The oven's cool front wall surrounds a hot chamber flange, 396 square, centred at x −57.5, z 260, which rises 1.2 as it warms. The wall is fitted over it from the front. x is from the cabinet's middle, z from the base.

- Flange seal: bridges 3.5 all round and grips 2.3 of the edge.
- Housing: 632.6 × 518.8 inside, lower lips 597 apart. Its spring clips press outward 13 behind the front face.
- Base: ST4.2, x −260, −120, 20, 160, 11 behind the front.
- Hinge posts: eight, 10 wide, 16 high, x −266.5, pitch 50.8 about z 260. A pillar behind carries the door.
- Door buffers: stems 4, x −305.5, z 110, 230, 290, 410.
- Latch keeper and its backing bar: M5, x 192, z 65, 240, 280, 455; pull 200 N.
- Control panel: M4 studs, x 229, 289, z 502. Its pipework, 89 wide about x 259, passes through between z 70 and 471.

Yearly need: 600.

Here one sheet must meet many neighbours, so I laser cut all its openings together. It is 1.5 mm DC01 steel with four bends, powder coated once the hinge pillar is welded on.

- **Chamber window:** 403 mm square. The gap of 3.5 mm keeps the hot flange off the painted sheet; when the flange rises, 2.3 mm remain above it.
- **Control window:** 94 × 444 mm clears the pipework by about 2.5 mm a side. Between the two windows stands a strip 68 mm wide, which carries the latch keeper.
- **Lips:** 19 mm on all four sides. They stiffen the cut-out sheet, give the housing's clips something to press on, and take the base's screws. The lower one is 595 mm long, to pass between the housing's lips.
- **Post slots:** 10.4 × 16.4 mm, so each post has 0.2 mm all round. Only 2.3 mm of sheet is left beside the window, but the pillar takes the door's load.
- **Outside:** 631.6 × 518.3 mm, 0.5 mm clear of the housing.

The part in CadQuery (millimetres):

```python
"""Front frame. The origin is the middle of its outer face, on the cabinet's middle and 259.15 above the base; y points up, and z back into the cabinet.
BASE_Z, FLOOR_Z and MID_Z are heights above the bench."""

import math

import cadquery as cq

WIDTH, DEPTH, HEIGHT = 635, 584, 520
FOOT_H = 26
RAIL_H = 8
BASE_T = 2
BASE_Z = FOOT_H + RAIL_H
FLOOR_Z = BASE_Z + BASE_T
MID_Z = FLOOR_Z + HEIGHT / 2
SKIN_T = 1.2
LIP = 19
SHEET_GAP = 0.2
CORNER_R = 6
LIPS_APART = WIDTH - 2 * LIP - 2  # what fits between the housing's lips
PILOT = 3.3
CLEAR = {4: 4.5, 5: 5.5, 6: 6.6}
BAY_X = 259
FRAME_T, FRAME_PLAY, FRAME_AIR = 1.5, 0.5, 3.5  # the air gap parts the front frame from the hot flange, whose top rises by 1.2
FRAME_W, FRAME_H = WIDTH - 2 * (SKIN_T + FRAME_PLAY), HEIGHT - SKIN_T - FRAME_PLAY
FRAME_WINDOW = (94, 444)
FRAME_SCREWS = [(x, DEPTH - 11) for x in (-260, -120, 20, 160)]
KEEPER_X, MULLION_SCREW_Z = 192, 195
CHAMBER_X = (HEIGHT - WIDTH) / 2
WALL = 5
FLANGE = 396
HINGE_L = 406.4
INNER_SCREWS = 8
INNER_ZS = [(k + 0.5) * HINGE_L / INNER_SCREWS - HINGE_L / 2 for k in range(INNER_SCREWS)]
PILLAR_W = 40
PILLAR_INSET = 6
PILLAR_X = (PILLAR_W - WIDTH) / 2 + PILLAR_INSET
HINGE_POST_T = 10
HINGE_POST_W = 16
HINGE_POST_X = PILLAR_X + (PILLAR_W + HINGE_POST_T) / 2
BUFFER_D = 12
BUFFER_STEM = 4
BUFFER_X, BUFFER_ZS = BUFFER_D - WIDTH / 2, (-150, -30, 30, 150)  # clear of the hinge's screws
KEEPER_SCREW_Z = 20
KEEPER_BAR_ZS = (-MULLION_SCREW_Z, -KEEPER_SCREW_Z, KEEPER_SCREW_Z, MULLION_SCREW_Z)
PANEL_H = 516
PANEL_STUDS = [(BAY_X + s * 30, FLOOR_Z + PANEL_H - 14) for s in (-1, 1)]
X, Y, Z = cq.Vector(1, 0, 0), cq.Vector(0, 1, 0), cq.Vector(0, 0, 1)
SIDES = (-1, 1)


def fold(corner, inward, up, length, leg, t, ear=0):
    """A square bend with its leg. corner: the middle of the sharp outer edge; ear: how far the leg runs past each end of the bend."""
    outer, half = 2 * t, length / 2 + ear
    mid_out = outer - outer * math.sqrt(0.5)
    mid_in = outer - (outer - t) * math.sqrt(0.5)
    bend = (
        cq.Workplane(cq.Plane(corner, inward, inward.cross(up)))
        .moveTo(0, outer)
        .threePointArc((mid_out, mid_out), (outer, 0))
        .lineTo(outer, t)
        .threePointArc((mid_in, mid_in), (t, outer))
        .close()
        .extrude(length / 2, both=True)
    )
    flange = (
        cq.Workplane(cq.Plane(corner, up.cross(inward), inward))
        .center(0, (outer + leg) / 2)
        .rect(2 * half, leg - outer)
        .extrude(t)
    )
    return bend.union(flange)


def window(x, y, width, height, r):
    """A cutter for a window with rounded corners."""
    return (
        cq.Workplane("XY", origin=(x, y, 0))
        .rect(width, height)
        .extrude(FRAME_T)
        .edges("|Z")
        .fillet(r)
    )


CLINCH = {3: (4.2, 6.3, 1.5), 4: (5.4, 7.9, 2), 5: (6.4, 8.7, 2), 6: (8.7, 11, 4)}  # shank, body, body's height

t = FRAME_T
w, h = FRAME_W - 4 * t, FRAME_H - 4 * t
y0 = -FLOOR_Z - FRAME_H / 2
mid_y = MID_Z + y0

frame = cq.Workplane("XY").box(w, h, t, centered=(True, True, False))
for s in SIDES:
    frame = frame.union(fold((s * FRAME_W / 2, 0, 0), X * -s, Z, h, LIP, t))
frame = (
    frame
    .union(fold((0, FRAME_H / 2, 0), Y * -1, Z, w, LIP, t, ear=t - SHEET_GAP))
    .union(fold((0, -FRAME_H / 2, 0), Y, Z, LIPS_APART, LIP, t))
    .cut(window(CHAMBER_X, mid_y, FLANGE + 2 * FRAME_AIR, FLANGE + 2 * FRAME_AIR, WALL + FRAME_AIR))
    .cut(window(BAY_X, mid_y, *FRAME_WINDOW, CORNER_R))
    .pushPoints([(HINGE_POST_X, mid_y + z) for z in INNER_ZS])
    .rect(HINGE_POST_T + 2 * SHEET_GAP, HINGE_POST_W + 2 * SHEET_GAP)
    .cutBlind(t)
    .pushPoints([(BUFFER_X, mid_y + z) for z in BUFFER_ZS])
    .circle(BUFFER_STEM / 2)
    .cutBlind(t)
    .pushPoints([(x, y + y0) for x, y in PANEL_STUDS])
    .circle(CLINCH[4][0] / 2)
    .cutBlind(t)
    .pushPoints([(KEEPER_X, mid_y + z) for z in KEEPER_BAR_ZS])
    .circle(CLEAR[5] / 2)
    .cutBlind(t)
    .copyWorkplane(cq.Workplane("XZ", origin=(0, -FRAME_H / 2, 0)))
    .pushPoints([(x, DEPTH - y) for x, y in FRAME_SCREWS])
    .circle(PILOT / 2)
    .cutBlind(-t)
)

result = frame
```
